We need the cover for the electronics end of a robot's elbow joint. People lean on it and knock it, and it must keep out dust and splashes.

Datum: centre of the housing's rim, z outward along the joint's axis. The rim is 76 mm across and slants 22 degrees, highest at 0 degrees. A foam gasket lies on it, 3 mm wide and 3 thick, to be squeezed to 2. Three standoffs with M3 threads end at z = 22.6, on a radius of 30 at 60, 180 and 300 degrees. The stock screws have 6 mm sealing washers.

Inside, clear a post of the housing, 8 mm wide at 180 degrees, which stands above the low side of the rim up to z = 0 and reaches radius 34.5, a circuit board of radius 33.9 at z = 0 to 1.6, a plate reaching radius 34.2 at z = 11.6 to 12.6, and wires that arch to z = 25 near the middle. It comes off for service. Yearly need: 2,500.

PC-ABS takes knocks, and a domed shape with a slanted rim suits injection moulding. The mould parts on that rim, and 2.5 degrees of draft let the sides go. Walls are 2 mm, but 1.5 between each screw's recess and the inside. The top stands at z = 30 outside and 28 inside, 3 mm above the wires, with a slight crown. The sides clear the board by about 1.6 mm and the housing's post by about 1 mm.

The three standoffs carry the lid, not the gasket. Each meets a 2 mm floor at z = 22.6, which leaves a 0.8 mm gap at the rim. A rebate 1.2 mm deep adds to that, so the foam is squeezed to exactly 2 mm and sits behind a lip. The wall presses on about the outer 2 mm of its width; the rest stands free inside.

The rebate would cut through the plain wall. A bead 4.5 mm high round the outside leaves the lip about 1 mm thick. Its own draft is 0.9 degrees, enough for so low a side. Above the rebate, bead and wall together are 3.1 to 4 mm thick, which lengthens the cooling and may show as sink marks. The screws sit in recesses of 6.4 mm, just wider than their washers.

CAD program (CadQuery, mm):

```python
"""Elbow lid."""

import math
import cadquery as cq

CLEARANCE = {2: 2.4, 2.5: 2.9, 3: 3.4, 5: 5.5, 6: 6.6, 8: 9}
POST_ANGLES = (60, 180, 300)
BOARD_T = 1.6
BOARD_RISE = 13.5
SPACER_L = 10
TIE_PLATE_T = 1
LID_WALL, LID_DRAFT, LID_CROWN, BEAD_H, BEAD_T, RECESS_D, RECESS_MOUTH = 2, 2.5, 1, 4.5, 0.9, 6.4, 4.4
LID_PAD_W, LID_PAD_H, LID_PAD_T = 12, 12, 0.3
GASKET_FITTED = 2
LID_GAP = 0.8
LID_WASHER_T = 0.5

# These heights start at the joint's other end, and the rim's centre is at rim.
# The lid itself is drawn from the rim's centre, with X toward the rim's high side.
r, rim, slant, lid_h, lid_edge, standoff = 38, 79, 22, 30, 9, 10
deck, bearing_w = 56, 7
hub_top = deck + bearing_w + 2.5
board_low = hub_top + BOARD_RISE
board_top = board_low + BOARD_T
plate_low = board_top + SPACER_L
lid_seat = plate_low + TIE_PLATE_T + standoff
post_r = r - 8
rim_low = -r * math.tan(math.radians(slant))


def above_lid_seat(offset=0):
    """All the space above the lid's slanted seat, or above a plane parallel to it."""
    a = math.radians(slant)
    plane = cq.Plane(origin=(0, 0, 0), xDir=(math.cos(a), 0, math.sin(a)), normal=(-math.sin(a), 0, math.cos(a)))
    return cq.Workplane(plane).workplane(offset=LID_GAP + offset).rect(4 * r, 4 * r).extrude(4 * r)


def lid_dome(inset):
    low = rim_low - 2
    foot, top, edge = r + 0.3 - inset, lid_h - inset, lid_edge - inset
    draft = math.radians(LID_DRAFT)
    brow = (foot - (top - LID_CROWN - low) * math.tan(draft), top - LID_CROWN)
    crown_r = (brow[0] ** 2 + LID_CROWN ** 2) / (2 * LID_CROWN)
    crown_z = top - crown_r

    # the rounded edge is tangent to the drafted side and to the crown
    side_distance = brow[0] * math.cos(draft) + (brow[1] - crown_z) * math.sin(draft)
    angle = draft + math.acos((side_distance - edge) / (crown_r - edge))
    centre = ((crown_r - edge) * math.cos(angle), crown_z + (crown_r - edge) * math.sin(angle))
    side_end = (centre[0] + edge * math.cos(draft), centre[1] + edge * math.sin(draft))
    crown_end = (crown_r * math.cos(angle), crown_z + crown_r * math.sin(angle))
    mid = (angle + math.pi / 2) / 2
    crown_mid = (crown_r * math.cos(mid), crown_z + crown_r * math.sin(mid))
    return (
        cq.Workplane("YZ")
        .moveTo(0, low)
        .lineTo(foot, low)
        .lineTo(*side_end)
        .tangentArcPoint(crown_end, relative=False)
        .threePointArc(crown_mid, (0, top))
        .close()
        .revolve(360, (0, 0, 0), (0, 1, 0))
    )


def lid_skin():
    floor = lid_seat - rim + LID_WALL
    bead_r = r + BEAD_T + 0.4
    bead = (
        cq.Workplane(obj=cq.Solid.makeCone(bead_r, bead_r - r * math.tan(math.radians(1)), r + 4, cq.Vector(0, 0, -r / 2)))
        .cut(above_lid_seat(BEAD_H))
        .edges("%ELLIPSE")
        .fillet(2)
    )
    # on the deep side, above the bead
    pad = lid_dome(-LID_PAD_T).intersect(
        cq.Workplane("XY", origin=(-r, 0, rim_low)).rect(LID_PAD_W, LID_PAD_W).extrude(LID_PAD_H, taper=LID_DRAFT)
    )
    skin = lid_dome(0).union(bead).union(pad)

    # each screw's recess is open to the edge
    spread = 2 * 8 * math.tan(math.radians(LID_DRAFT))
    mouth = (
        cq.Workplane("XY", origin=(r - 3, 0, floor + LID_WASHER_T))
        .rect(10, RECESS_MOUTH)
        .workplane(offset=8)
        .rect(10 + spread, RECESS_MOUTH + spread)
        .loft()
    )
    recess = cq.Workplane(obj=cq.Solid.makeCone(RECESS_D / 2, RECESS_D / 2 + 0.3, 8, cq.Vector(post_r, 0, floor)))
    bore = cq.Workplane("XY", origin=(post_r, 0, floor)).circle(CLEARANCE[3] / 2).extrude(-LID_WALL)
    for angle in POST_ANGLES:
        for tool in (mouth, recess, bore):
            skin = skin.cut(tool.rotate((0, 0, 0), (0, 0, 1), angle))
    return skin


def lid_room():
    # hides the gasket behind a lip
    rebate = (
        cq.Workplane("XY")
        .circle(r - 0.1)
        .extrude(r, both=True)
        .rotate((0, 0, 0), (0, 0, 1), 90)
        .translate((-0.3, 0, 0))
        .cut(above_lid_seat(GASKET_FITTED - LID_GAP))
    )
    room = lid_dome(LID_WALL).union(rebate)
    post = cq.Workplane(
        obj=cq.Solid.makeCone(RECESS_D / 2 + 2.4, RECESS_D / 2 + 2.8, 10, cq.Vector(post_r + 1, 0, lid_seat - rim))
    )
    for angle in POST_ANGLES:
        room = room.cut(post.rotate((0, 0, 0), (0, 0, 1), angle))
    return room


result = lid_skin().cut(lid_room()).intersect(above_lid_seat())
```
